A robot arm shows its state by a band of light round the tool end, and people must see it from all round, also at a slant.

It sits on a 78 mm round collar against a shoulder 80 mm across. A rubber band, 81 mm across, begins 4 mm from that shoulder. The lamp strip is 3 mm wide and sunk just below the collar's surface. The cover goes on from the collar's open end after the strip is in place, and has to keep splashes off it. Expect knocks against fixtures and wiping with coolant on the gloves, at 5 to 40 °C. 500 a year.

The space along the collar is fixed at 4 mm, so only the outside is mine to choose. I take 85 mm. The ring then stands 2.5 mm above the shoulder and 2 mm above the band, and light leaves both edges as well as the rim. That makes it visible at a slant, too.

Standing proud also means it gets hit, so it is polycarbonate, 3.4 mm thick, with both outer edges rounded to 1.2 mm.

The bore is 78.2 mm. That slides over the sunk strip and leaves 0.1 mm all round for silicone, which holds the ring and seals it.

It is injection moulded in a small single-cavity tool. Inner and outer walls each have about 1° of draft, so the ring leaves the mould without scuffing its faces.

The model, in CadQuery:

```python
"""Light ring."""

import cadquery as cq


class Small:
    """Axes 4 to 6."""
    band = 9
    collar = 78


LIGHT, LIGHT_WIDTH, LIGHT_ROUND = 85, 4, 1.2
LIGHT_Z = -Small.band - LIGHT_WIDTH


def light_ring_profile():
    """It slides down the collar and over the sunk lamp strip, to the head's shoulder. Both walls have 1 degree of draft. The inside is widest at the rubber band, the outside at the shoulder. The shoulder lies at z = -13, and the band begins at z = -9."""
    bore, top = Small.collar / 2 + 0.1, -Small.band
    return [(bore, LIGHT_Z), (LIGHT / 2, LIGHT_Z), (LIGHT / 2 - 0.06, top), (bore + 0.07, top)]


ring = (
    cq.Workplane("XZ")
    .polyline(light_ring_profile())
    .close()
    .revolve(360, (0, 0, 0), (0, 1, 0))
    .edges("%CIRCLE")
    .filter(lambda e: e.radius() > LIGHT / 2 - 0.1)
    .fillet(LIGHT_ROUND)
)

result = ring
```
